The bird's head needs a hooked beak in a contrasting colour, with a visible mouth line. It is the first thing to hit a wall, and every tenth of a gram counts.

Coordinates are x forward and z up, on the centre plane. The foam head ends in a V-shaped seam seen from the side, through (21.7, 7.5), (15.7, -0.1) and (23, -4.6), with its corner rounded to 0.7 mm. From the seam a foam peg 3.16 mm in diameter points forward at z = 1.3 and ends at x = 18.7. Carried on to x = 20, the head's skin would be 6.8 mm wide and run from z = -2.2 to 4.8. The beak should continue that line without a visible step down. 30,000 a year.

This is a small, visible, coloured piece that takes knocks, so I mould it in ABS and glue it to the foam.

Its back follows the V of the seam, which centres it up and down. At x = 20 it is 7.2 mm wide, 0.2 mm proud of the head on each side, so a small error there does not show as a hollow edge. It tapers to a hooked tip at x = 25.4.

A 3.2 mm bore takes the foam peg with 0.04 mm for contact cement. The bore runs on to x = 21.8, 3.1 mm past the peg's end. That takes out weight and the thickest plastic, and still leaves about 0.74 mm of wall at its end, measured square to the sloping top.

The mouth line is a groove of 0.2 mm radius along each side under the hook, so it needs no printing.

The model, in build123d:

```python
"""Beak."""

import math
from bisect import bisect
from itertools import accumulate
from build123d import *

BEAK = [(15.5, -4.4, 6.6, 5.6, 2), (18, -3.3, 5.7, 4.6, 2), (20, -2.3, 4.8, 3.6, 2), (22.5, -1.5, 3.3, 2.4, 2), (24.3, -1.4, 1.3, 1.2, 2), (25.4, -1.3, -0.5, 0.35, 2)]
GAPE, GAPE_R = [(21.7, 7.5), (15.7, -0.1), (23, -4.6)], 0.7  # the beak's seam, from the side, and its rounded corner
MOUTH, MOUTH_Z, MOUTH_R = [(25.4, 0.7), (24.2, 1), (22.5, 1.6), (21, 2.4), (19.8, 3.4)], -0.9, 0.2  # the crease under the hooked tip: x and y
BEAK_PEG_D = 3.2
BEAK_PEG_Z = 1.3
BEAK_BORE_END = 21.8
SIDE = Plane.XZ  # sketches from the side; its normal is -Y
SIDES = (1, -1)


def section(x, y0, y1, z0, z1, n, mid, slope, side):
    """The outline across X at x: y0 to y1 wide at height mid, z0 to z1 high. n: 2 an ellipse, 3 full, 6 nearly square; (above, below) if they differ. Both halves lean in from mid by slope, the draft."""
    y, half, edges = (y0 + y1) / 2, (y1 - y0) / 2, []
    for high, power in zip((z1 - mid, z0 - mid), n if isinstance(n, tuple) else (n, n)):
        if abs(high) < 1e-6:
            edges.append(Edge.make_line((x, y1, mid), (x, y0, mid)))
            continue
        lean = min(slope * abs(high), 0.6 * half)
        turns = [k * math.pi / 400 for k in range(401)]
        rise = [abs(math.sin(t)) ** (2 / power) if 0 < k < 400 else 0 for k, t in enumerate(turns)]
        fine = [Vector(x, y + (half - lean * r) * math.copysign(abs(math.cos(t)) ** (2 / power), math.cos(t)), mid + high * r) for t, r in zip(turns, rise)]
        run = [0, *accumulate((b - a).length for a, b in zip(fine, fine[1:]))]
        spots = [(bisect(run, s := run[-1] * k / 12) - 1, s) for k in range(1, 12)]
        points = [fine[0], *(fine[i] + (fine[i + 1] - fine[i]) * ((s - run[i]) / (run[i + 1] - run[i])) for i, s in spots), fine[-1]]
        ways = [Vector(0, -lean, way * high).normalized() * (run[-1] / 12) for way in (1, -1)]
        edges.append(Edge.make_spline(points, ways, parameters=list(range(13)), scale=False))
    return Wire([edges[side < 0], Edge.make_line((x, y0, mid), (x, y1, mid))] if side else edges)


def rounded(s, depth, how):
    """Rows that close the end s over depth: a "dome", a barrel about "y" or "z" (which narrows at its tip, for draft), or "flat" with an edge of that radius."""
    x, y0, y1, z0, z1, n, mid = s
    y, out = (y0 + y1) / 2, []
    for f in (0.12, 0.2, 0.3, 0.4, 0.5, 0.6, 0.7, 0.8, 0.87, 0.93, 0.97, 0.99, 1):
        fy, fz = {"dome": (f, f), "y": (1, f), "z": (f, 1 - (1 - f) ** 4 * 1.3), "flat": (1, 1)}[how]
        edge = abs(depth) * (1 - f) * (how == "flat")
        out.append((x + depth * (1 - math.sqrt(1 - f * f)), y + (y0 - y) * fy + edge, y + (y1 - y) * fy - edge, mid + (z0 - mid) * fz + edge, mid + (z1 - mid) * fz - edge, n, mid))
    return out


def even(rows):
    """Rows at even steps, on curves that pass through the given ones and never overshoot them: a loft through uneven sections bulges."""
    flat = [(*r[:5], *(r[5] if isinstance(r[5], tuple) else (r[5], r[5])), r[6]) for r in rows]
    steps = [math.hypot(b[0] - a[0], max(abs(v - u) for u, v in zip(a[1:5], b[1:5]))) for a, b in zip(flat, flat[1:])]
    rates = [[(v - u) / h for u, v in zip(a, b)] for a, b, h in zip(flat, flat[1:], steps)]
    slopes = [rates[0], *([2 * p * q / (p + q) if p * q > 0 else 0 for p, q in zip(a, b)] for a, b in zip(rates, rates[1:])), rates[-1]]
    out, count = [], min(max(round(sum(steps) / 15), 20), 40)
    for i in range(count):
        s, k = i * sum(steps) / (count - 1), 0
        while k < len(steps) - 1 and s > steps[k]:
            s, k = s - steps[k], k + 1
        t, h = s / steps[k], steps[k]
        r = [(1 + 2 * t) * (1 - t) ** 2 * a + t * (1 - t) ** 2 * h * p + t * t * (3 - 2 * t) * b + t * t * (t - 1) * h * q for a, b, p, q in zip(flat[k], flat[k + 1], slopes[k], slopes[k + 1])]
        out.append((*r[:5], (r[5], r[6]), r[7]))
    return out


def laid(rows, wall, start, end, past):
    rows = [(*r[:5], r[5] if len(r) > 5 else 2.5, r[6] if len(r) > 6 else (r[3] + r[4]) / 2) for r in rows]
    if wall:
        slope = lambda k, i: (rows[min(k + 1, len(rows) - 1)][i] - rows[max(k - 1, 0)][i]) / (rows[min(k + 1, len(rows) - 1)][0] - rows[max(k - 1, 0)][0])
        rows = [(r[0], *(r[i] + wall * math.hypot(1, slope(k, i)) * (1 if i % 2 else -1) for i in range(1, 5)), *r[5:]) for k, r in enumerate(rows)]
    for way, how in ((1, start), (-1, end)):
        first, rest = (rows[0], rows[1:]) if way > 0 else (rows[-1], rows[-2::-1])
        first = (first[0] + way * (wall if how else -past * bool(wall)), *first[1:])
        rows = ((rounded(first, way * max(how[0] - wall, 1), how[1]) if how else [first]) + rest)[::way]
    return even(rows)


def body(rows, wall=0.0, start=None, end=None, side=0, past=1.0, draft=1.5, at=Plane.XY):
    """A smooth solid along X through rows (x, y0, y1, z0, z1, n, mid); n and mid may be left off; mid = z0 (a flat bottom) is for solid bodies with square or dome ends only.
    start, end: (depth, "dome", "y", "z" or "flat") closes that end inside the first or last x, round or with an edge radius, and the next row lies further in than depth; None cuts it square and leaves it open.
    With wall: the room inside, which runs past an open end. side: 1 or -1 gives only what lies above or below mid; a room then reaches 1 past it, so that a half shell is the one less the other. at: where X, Y and Z lie."""
    rows = [(*r[:6], r[6] - side * bool(wall)) for r in laid(rows, wall, start, end, past)]
    near = [(rows[max(k - 1, 0)], rows[min(k + 1, len(rows) - 1)]) for k in range(len(rows))]
    steep = [min(math.hypot(1, max(abs(b[1] - a[1]), abs(b[2] - a[2])) / (b[0] - a[0])), 4) for a, b in near]
    return Solid.make_loft([at * section(*r, math.tan(math.radians(draft)) * s, side) for r, s in zip(rows, steep)])


def outline(points):
    return Face(Wire.make_polygon([Vector(*p) for p in points]))


def peg(at, d, z0, z1, mode=Mode.ADD):
    """An upright round peg or hole from z0 to z1."""
    with Locations((*at, (z0 + z1) / 2)):
        Cylinder(d / 2, abs(z1 - z0), mode=mode)


def beak_wedge(reach=10):
    """All that lies ahead of the beak's seam, as far as reach to each side, up and down."""
    face = outline([(GAPE[0][0], reach), *GAPE, (GAPE[-1][0], -reach), (30 + reach, -reach), (30 + reach, reach)])
    return Solid.extrude(SIDE.offset(-reach) * face.fillet_2d(GAPE_R, face.vertices().sort_by(Axis.X)[:1]), (0, -2 * reach, 0))


with BuildPart() as part:
    add(body([(x, -half, half, low, high, n) for x, low, high, half, n in BEAK], draft=0))
    add(beak_wedge(), mode=Mode.INTERSECT)
    with Locations(Plane.YZ):
        peg((0, BEAK_PEG_Z), BEAK_PEG_D, GAPE[1][0] - 1, BEAK_BORE_END, Mode.SUBTRACT)
    for side in SIDES:
        with BuildLine():
            crease = Spline(*((x, side * y, MOUTH_Z) for x, y in MOUTH))
        with BuildSketch(Plane(crease @ 0, z_dir=crease % 0)):
            Circle(MOUTH_R)
        sweep(mode=Mode.SUBTRACT)

result = part.part
```
